- One shaft tilts both camera pods of a robot's head together. Datum: the head's centre plane.
- Two bearings 20 × 42 × 12, their inward faces 54 mm to each side.
- A worm wheel with 20 mm bore and 6 mm keyway, from 5 mm right to 20 mm left of centre; its position must not shift.
- A pod hub on each side, 20 mm bore, 6 mm keyway, from 67 to 88 mm out, held by an M20 × 1 lock nut 6 mm thick.
- A loose sleeve, 26 mm outside, from the worm wheel to the left bearing (20 to 54 mm left), and a 1 mm shim between each bearing and its hub.
- Four leads, one of 3.5 mm diameter, one of 2 mm and two of 1.6 mm, come up from the neck, 32 mm right of centre, and run on to both pods. Where they enter the shaft, a rubber bush for a 10 mm hole, with 7.5 mm bore, keeps them off the edge.
- Drive torque 5 N m. A person may pull on a pod, 131 mm out, with 250 N.
- Damp air. 200 a year.

The leads have to get from a fixed neck into two moving pods without showing outside, so the shaft is a pipe: 20 mm outside, 10 mm bore, 192 mm long. They enter by a 10 mm cross hole on the right and leave at both ends.

Strength is easy. The pull on a pod bends the shaft with 250 × 0.071 = 18 N m at the bearing, about 24 MPa. Drive torque adds 3 MPa. The thin spot is under the key seats, where 1.5 mm of wall is left over the bore.

A collar of 26 mm runs from 5 to 54 mm on the right. Worm wheel and right bearing both seat against it, so the wheel's place is cut into the metal. The left lock nut holds it there, through hub, shim, bearing and sleeve. The cross hole goes through this thicker part.

Threads M20 × 1 at both ends, behind small relief grooves, take the lock nuts. I turn it from 303 stainless, which cuts cleanly and needs no coating that would spoil the seats.

The part in FreeCAD (millimetres):

```python
"""Tilt shaft. z runs along it to the head's right, from the centre plane; +y, which is called RIGHT below, points down to the neck."""

import FreeCAD as App
import Part
from FreeCAD import Vector

POD_Y = 131
POD_W = 86
TILT_BEARING = 54
WHEEL_W = 10
WHEEL_HUB = 15
UP = Vector(0, 0, 1)
RIGHT = Vector(0, 1, 0)


def rod(at, along, d, length):
    """A cylinder that starts at a point."""
    return Part.makeCylinder(d / 2, length, at, along)


def half_section(*points):
    """The half section of a round piece about z, from points (diameter, z). A third number chamfers that corner."""
    spots = [Vector(p[0] / 2, 0, p[1]) for p in points]
    corners = []
    for i, p in enumerate(points):
        spot = spots[i]
        if len(p) > 2:
            for other in (spots[i - 1], spots[(i + 1) % len(spots)]):
                corners.append(spot + (other - spot).normalize() * p[2])
        else:
            corners.append(spot)
    return Part.Face(Part.makePolygon(corners + corners[:1]))


def groove(inner, outer, z0, z1):
    """A ring between two diameters."""
    at = Vector(0, 0, z0)
    return rod(at, UP, outer, z1 - z0).cut(rod(at, UP, inner, z1 - z0))


def key_seat(d, z, key):
    """The pocket for a round-ended key on the +x side of a shaft."""
    x = d / 2 - (key[1] + 1) / 2
    r = key[0] / 2
    z0, z1 = z - key[2] / 2 + r, z + key[2] / 2 - r
    a, b, c, e = Vector(x, -r, z0), Vector(x, r, z0), Vector(x, r, z1), Vector(x, -r, z1)
    slot = Part.Wire([
        Part.Arc(a, Vector(x, 0, z0 - r), b).toShape(),
        Part.LineSegment(b, c).toShape(),
        Part.Arc(c, Vector(x, 0, z1 + r), e).toShape(),
        Part.LineSegment(e, a).toShape(),
    ])
    return Part.Face(slot).extrude(Vector(key[1], 0, 0))


HEAD_KEY = (6, 6, 18)
HUB_Y = POD_Y - POD_W / 2
TILT_END, TILT_CABLE_Y = HUB_Y + 8, 32
TILT_KEYS = (-HUB_Y + 11, -WHEEL_HUB / 2, HUB_Y - 11)
TILT_RELIEFS = [(18.4, 20, y - 1, y + 1) for y in (-HUB_Y, HUB_Y)]


def tilt_shaft_section():  # z to the right
    w = WHEEL_W / 2
    return half_section((10, -TILT_END, 0.8), (20, -TILT_END, 0.8), (20, w), (26, w, 0.3), (26, TILT_BEARING, 0.3), (20, TILT_BEARING), (20, TILT_END, 0.8), (10, TILT_END, 0.8))


shaft = tilt_shaft_section().revolve(Vector(0, 0, 0), UP, 360)
shaft = shaft.cut([groove(*relief) for relief in TILT_RELIEFS])
shaft = shaft.cut([*(key_seat(20, z, HEAD_KEY) for z in TILT_KEYS), rod(Vector(0, 0, TILT_CABLE_Y), RIGHT, 10, 14)])

result = shaft.removeSplitter()
Part.show(result)
```
